This spring swings a pipe shear's blade open and holds it there. Datum: blade pivot, z = 0 in the blade's middle plane, positive to the front; mm.

It sits round a fixed hub, 11.2 diameter at its foot, on a floor at z = -9. The room round the hub is at least 18 across. One end can bear on a 4.4 post at (-0.65, -21.6), which rises to z = -2.2. The other must push the blade's heel edge, near (33, -6) when open, clockwise. The blade is 2.7 thick and turns 107.5° anticlockwise in a cut.

Between hub and heel the way is clear from z = -3.8 to the blade. At the heel, guide ribs of 32.5 radius leave z = -3.8 to 2.2 free. With the blade out, the spring should rest on a post at (24, -8.6).

Moment: at least 35 N mm open, 200 at most closed. Greased, dusty; 60,000 a year.

A torsion spring fits the ring of space round the hub and can follow the full 107.5°. I coil it from 1.1 mm spring steel wire and blacken it.

The mean coil diameter is 15 mm, with 4.8 turns. Counting the legs' flex, that gives about 1.05 N mm per degree. Fitted 45° wound up, it holds the open blade with 47 N mm, and at full closure it gives 1.05 x 152.5 = 160 N mm. The wire then sees 32 x 160 / (π x 1.1³) = 1,220 MPa before the curvature factor, which hard-drawn spring wire takes. Winding tightens the coil, but its bore stays wider than the hub.

The short leg is 24 mm long and bears on the post about 19 mm out. The long leg, 31.55 mm, runs behind the blade and ends in a hook turned forward. Its 3.2 mm straight end crosses the whole thickness of the heel and still stays inside the guide ribs. When the blade leaves, this leg drops onto the second post.

The part in CadQuery (millimetres):

```python
"""Blade spring, drawn as fitted with the blade open, wound up 45 degrees: free, its wrap is 1699 degrees.
The Z axis is the blade pivot's. z = 0 is the wire's centre at the coil's rear end, which lies at z = -8.45 from the blade's middle plane.
In the shear the spring is turned 30 degrees clockwise from this drawing, seen from the front."""

from math import cos, radians, sin
import cadquery as cq

BLADE_SPRING = dict(wire=1.1, radius=7.5, wrap=1744, legs=(24, 31.55), hook=(90, 3.2))
COIL_GAP, HOOK_BEND = 0.04, 1.2


def polar(r, angle):
    return r * cos(radians(angle)), r * sin(radians(angle))


def torsion_spring(wire, radius, wrap, legs, hook=None):
    """Wound up the Z axis; the first leg arrives along +Y. hook: how far its bend is turned from the coil's, and its length."""
    pitch, out = wire + COIL_GAP, cq.Vector(*polar(1, wrap + 90))
    start = cq.Vector(radius, -legs[0], 0)

    coil = cq.Wire.makeHelix(pitch, pitch * wrap / 360, radius).Edges()[0]
    leg_end = coil.endPoint() + out * legs[1]
    edges = [
        cq.Edge.makeLine(start, coil.startPoint()),
        coil,
        cq.Edge.makeLine(coil.endPoint(), leg_end),
    ]
    if hook:
        inward = cq.Vector(*polar(-1, wrap))
        toward = inward * cos(radians(hook[0])) + cq.Vector(0, 0, 1) * sin(radians(hook[0]))
        bend_end = leg_end + (out + toward) * (HOOK_BEND * wire)
        edges += [
            cq.Edge.makeTangentArc(leg_end, out, bend_end),
            cq.Edge.makeLine(bend_end, bend_end + toward * hook[1]),
        ]
    path = cq.Wire.assembleEdges(edges)

    return (
        cq.Workplane("ZX", origin=start.toTuple())
        .circle(wire / 2)
        .sweep(path, transition="transformed")
    )


result = torsion_spring(**BLADE_SPRING)
```
